Ahead of the left suspension tower we want a see-through deflector that turns twigs and tall grass aside.

It mounts on the tower's top plate, which leans 18° down toward the front; sizes are taken along the plate and square to it. Its top face is a rim 3.2 mm wide round a recess 1.2 mm deep. The datum is the spring's axis on the plate's top face. The plate's front edge runs straight from 58 mm forward and 46 mm inboard toward 1 mm forward and 45 mm outboard, and is 9 mm deep. One M3 thread is available, 22 mm forward and 12 mm inboard, in a 7 mm boss flush with the rim.

The deflector should reach at least 30 mm ahead of the edge along its inboard 45 mm, lie 10 to 15 mm below the plate's top, and not turn about its fixing. Allow for a rearward push of 20 N on its front. Sun and rain; 100,000 a year.

See-through and tough against twigs points to polycarbonate, in a UV-stabilised grade, as the plain one yellows and turns brittle in the sun, and the stepped shape to a moulding.

With only one screw, the tower's edge has to do the rest. A strip 71 mm long laps 5 mm onto the plate and then drops down in front of the edge, about 1 mm clear of it, so the part can't swing round its screw. A tab 18 × 9 mm and 2 mm thick carries the 3.4 mm hole.

At the foot of the drop the deflector runs forward, 10.4 to 13 mm below the plate's top, and reaches about 45 mm from the edge. It is 1.8 mm thick inside a border 3 mm wide and 2.6 mm thick, which stiffens the rim. As the plate leans by 18°, a rearward push of 20 N splits into 19 N along the plate, about 12 mm below its top, and 6.2 N down on the deflector, up to 46 mm ahead of the edge. Together they tip the part over the plate's edge with at most 19 × 12 + 6.2 × 46 = 513 N mm. The screw, 12.5 mm behind the edge, holds against that with 41 N, and bends the tab's root, 7.5 mm away from it, with 0.31 N m: over 7 mm³ that is 44 MPa, against about 60 for this plastic.

The part in build123d (millimetres):

```python
"""Left winglet."""

from functools import cache
from math import atan2, copysign, cos, radians, tan
from build123d import *

SHUT_OFF = 3  # lean of the faces on which a mould's halves shut
CLEAR = {4.2: 4.6, 4: 4.5, 3.5: 3.9, 3: 3.4, 2.9: 3.3, 2.2: 2.5}
TOWER_PLAN = [(58, -46, 1.5), (1, 45, 23), (-55, -34, 1.5)]
WINGLET_SCREW = (22, -12)


def rect(x0, x1, y0, y1, radius=0):
    return [(x1, y0, radius), (x1, y1, radius), (x0, y1, radius), (x0, y0, radius)]


def edges_of(corners, by=0.0, z=0.0):
    """Lines and corner arcs of an outline that is grown by `by`."""
    p = [Vector(c[0], c[1], z) for c in corners]
    hand = copysign(1, sum(a.cross(b).Z for a, b in zip(p, p[1:] + p[:1])))
    bends = []
    for k, corner in enumerate(corners):
        come, go = (p[k] - p[k - 1]).normalized(), (p[(k + 1) % len(p)] - p[k]).normalized()
        turn = atan2(come.cross(go).Z, come.dot(go))
        out = Vector(come.Y + go.Y, -come.X - go.X).normalized() * hand
        tip = p[k] + out * (by / cos(turn / 2))
        radius = max(corner[2] + by * copysign(1, turn * hand), 0.3) if len(corner) > 2 and corner[2] else 0
        run = radius * abs(tan(turn / 2))
        bends.append((tip - come * run, tip - out * copysign(radius / cos(turn / 2) - radius, turn * hand), tip + go * run, radius))
    edges = []
    for (start, middle, end, radius), following in zip(bends, bends[1:] + bends[:1]):
        edges += [Edge.make_three_point_arc(start, middle, end)] if radius else []
        edges.append(Edge.make_line(end, following[0]))
    return edges


def prism(corners, z0, z1, draft=0.0, by=0.0):
    """An outline extruded from z0 to z1; it narrows by the draft angle on the way."""
    start = Wire(edges_of(corners, by, z0))
    if not draft:
        return Solid.extrude(Face(start), (0, 0, z1 - z0))
    return Solid.make_loft([start, Wire(edges_of(corners, by - abs(z1 - z0) * tan(radians(draft)), z1))], ruled=True)


def block(x0, x1, y0, y1, z0, z1, draft=0.0, radius=0):
    return prism(rect(x0, x1, y0, y1, radius), z0, z1, draft)


def peg(x, y, z0, z1, d, draft=0.0):
    """A round boss or hole, d across at z0, that narrows by the draft angle toward z1."""
    at, height = Plane((x, y, z0), x_dir=(1, 0, 0), z_dir=(0, 0, copysign(1, z1 - z0))), abs(z1 - z0)
    return Solid.make_cone(d / 2, d / 2 - height * tan(radians(draft)), height, at) if draft else Solid.make_cylinder(d / 2, height, at)


def along_x(shape):
    """Turns a feature that is sketched as (y, z) and extruded along x into place."""
    return Plane.YZ.location * shape


def one(shape):
    """The largest solid of a result."""
    return max(ShapeList(shape).solids() if isinstance(shape, list) else shape.solids(), key=lambda s: s.volume)


def cut(*features):
    add(list(features), mode=Mode.SUBTRACT)


TOWER_EDGE = Plane(TOWER_PLAN[0][:2], x_dir=Vector(TOWER_PLAN[1][:2]) - Vector(TOWER_PLAN[0][:2])).location  # x along the tower's front edge, y into the tower
WINGLET_TAB = rect(WINGLET_SCREW[0] - 4, 36, WINGLET_SCREW[1] - 4.5, WINGLET_SCREW[1] + 4.5, 3)


@cache
def make_left_winglet():
    edge = TOWER_EDGE
    with BuildPart() as winglet:
        web = [(5, 0), (5, 2), (-3.1, 2, 2.5), (-3.5, -10.4, 1), (-4.5, -10.4), (-4.5, -13), (-1.5, -13), (-1, 0, 1)]
        add(edge * along_x(prism(web, 5, 76)) & edge * block(5, 76, -9, 9, -13, 2, SHUT_OFF))
        add(prism(WINGLET_TAB, 0, 2) - edge * block(0, 90, -20, -1, -1, 3))
        wing = [(58, -41), (82, -44, 3), (93, -37, 4), (78, 10, 8), (25, 22, 2), (20, 18)]
        plate = prism(wing, -13, -10.4) - prism(wing, -11.2, -10, by=-3)
        add(one(plate - edge * block(-20, 120, -2.2, 60, -15, 0)))
        cut(peg(*WINGLET_SCREW, 0, 2, CLEAR[3]))
    return winglet.part


result = make_left_winglet()
```
